A sprayer's engine stands on a plate that a screw draws sideways to tighten the fan belts, and this piece holds the head of that screw on top of a 40 mm square steel deck tube. Measured from the tube's top and inner edge, the M10 x 80 screw lies level and square to the tube, 34 mm up; its thread is in a lug on the engine plate whose near face is 27 mm inboard and comes up to 15 mm nearer, while the hood's skin is 37.5 mm outboard. The screw's flanged head, 22.3 mm across and 9.2 mm high, pulls inboard with up to 1 kN in a wet, shaking engine bay, and we need 300 a year.

The pull acts 34 mm above the tube, so bending at the foot decides the thickness. I use a plate 28 mm wide and 10 mm thick: 1,000 N × 34 mm over a section modulus of 467 mm³ gives 73 MPa. At 5 mm it would be 291 MPa, more than S235 stands.

The plate is laser cut with a straight foot, which is welded to the tube. Its top is a half round about the screw, so there is 8.5 mm of metal beside the hole and above it. The 28 mm width also carries the whole 22.3 mm flange of the head. The hole is 11 mm and plain, because the screw must turn freely here; the thread is in the other lug. It is powder coated with the chassis.

The part in build123d (millimetres):

```python
"""Jack lug. The origin is on the tube's top, 11 mm outboard of its inner edge and under the screw; x runs along the tube, y up and z outboard."""

import math
from build123d import *

DECK_Z = 430
JACK_Z = 464
JACK_T = 10
M10 = 11
LUG_W = 28
SUB = Mode.SUBTRACT


def outline(points):
    """A flat face through corners (x, y) or (x, y, radius)."""
    corners, edges = [], []
    for before, corner, after in zip(points[-1:] + points[:-1], points, points[1:] + points[:1]):
        here, r = Vector(*corner[:2]), corner[2] if len(corner) > 2 else 0
        a, b = (Vector(*before[:2]) - here).normalized(), (Vector(*after[:2]) - here).normalized()
        half = math.radians(a.get_angle(b)) / 2
        corners.append((here + a * r / math.tan(half), here + (a + b).normalized() * (r / math.sin(half) - r), here + b * r / math.tan(half)) if r else (here,) * 3)
    for (start, middle, end), following in zip(corners, corners[1:] + corners[:1]):
        if (start - end).length > 1e-6:
            edges.append(Edge.make_three_point_arc(start, middle, end))
        if (following[0] - end).length > 1e-6:
            edges.append(Edge.make_line(end, following[0]))
    face = Face(Wire(edges))
    return face if face.normal_at().Z > 0 else -face


def holes(d, places):
    """Round holes in the sketch that is being drawn."""
    with Locations(*places):
        Circle(d / 2, mode=SUB)


width = LUG_W
height = JACK_Z - DECK_Z
d = M10
t = JACK_T

half = width / 2
with BuildPart() as plate:
    with BuildSketch():
        add(outline([(-half, 0), (half, 0), (half, height + half, half), (-half, height + half, half)]))
        holes(d, [(0, height)])
    extrude(amount=t)

result = plate.part
```
